Grease pumped into a cylinder tightens a crawler's track. This part is the piston rod that the grease pushes against, and it passes the force on to a spring pack.

The cylinder's bore is 63 mm and 155 deep. Near its mouth sit a guide ring, a lip seal and a wiper, all for a 63 mm rod; the seal's groove ends 37 mm inside. With the cylinder fully home on the rod, the floor of the spring pack's socket lies 265 mm from the bore's floor. That socket is 63 mm wide and 10 deep. From there the cylinder moves out by up to 100 mm.

An M24 tie rod screws 36 mm into the end that faces the spring pack and holds 76 kN when the pack is handled. In use the push reaches 99 kN. The exposed length sits in mud and water for months. 400 a year are needed.

The force is no trouble for a solid bar: 99 kN on a 63 mm section is 32 MPa, with grease at about 320 bar. What matters is the surface, because one rusty patch would cut the seal. So it is turned from C45, ground and hard chromed.

The diameter is 62.9 mm, a running fit in the bore. The length is 265 mm, so the tip meets the bore's floor at home. With the cylinder 100 mm out, 55 mm still stands inside, 18 beyond the seal's groove.

The tip tapers by 2 mm a side over 6 mm, to pass the seal's lip without cutting it. The other end stays flat, with a 1 mm chamfer, to bear in its socket. An M24 thread 40 mm deep takes the tie rod with a little to spare.

CAD program (FreeCAD, mm):

```python
"""Plunger. Z runs from the tip to the end that bears in the spring pack's socket."""

import math

import FreeCAD as App
import Part
from FreeCAD import Vector

PLUNGER_D = 63
PLUNGER_L = 265
TIE_D = 24
TIE_IN = 36


def half_section(points):
    """A face through (radius, height) corners, to be revolved about Z."""
    corners = [Vector(x, 0, z) for x, z in points]
    return Part.Face(Part.makePolygon(corners + corners[:1]))


def drill_point(d):
    return d / 2 / math.tan(math.radians(70))


BORE_PLAY = 0.1
TIE_THREAD, TIE_DRILL_D, TIE_DRILL_DEEP = TIE_IN + 4, 21, TIE_IN + 12

r = (PLUNGER_D - BORE_PLAY) / 2
plunger = half_section([
    (0, 0),
    (r - 2, 0),
    (r, 6),
    (r, PLUNGER_L - 1),
    (r - 1, PLUNGER_L),
    (TIE_D / 2, PLUNGER_L),
    (TIE_D / 2, PLUNGER_L - TIE_THREAD),
    (TIE_DRILL_D / 2, PLUNGER_L - TIE_THREAD),
    (TIE_DRILL_D / 2, PLUNGER_L - TIE_DRILL_DEEP),
    (0, PLUNGER_L - TIE_DRILL_DEEP - drill_point(TIE_DRILL_D)),
]).revolve(Vector(0, 0, 0), Vector(0, 0, 1), 360)

result = plunger
Part.show(result)
```
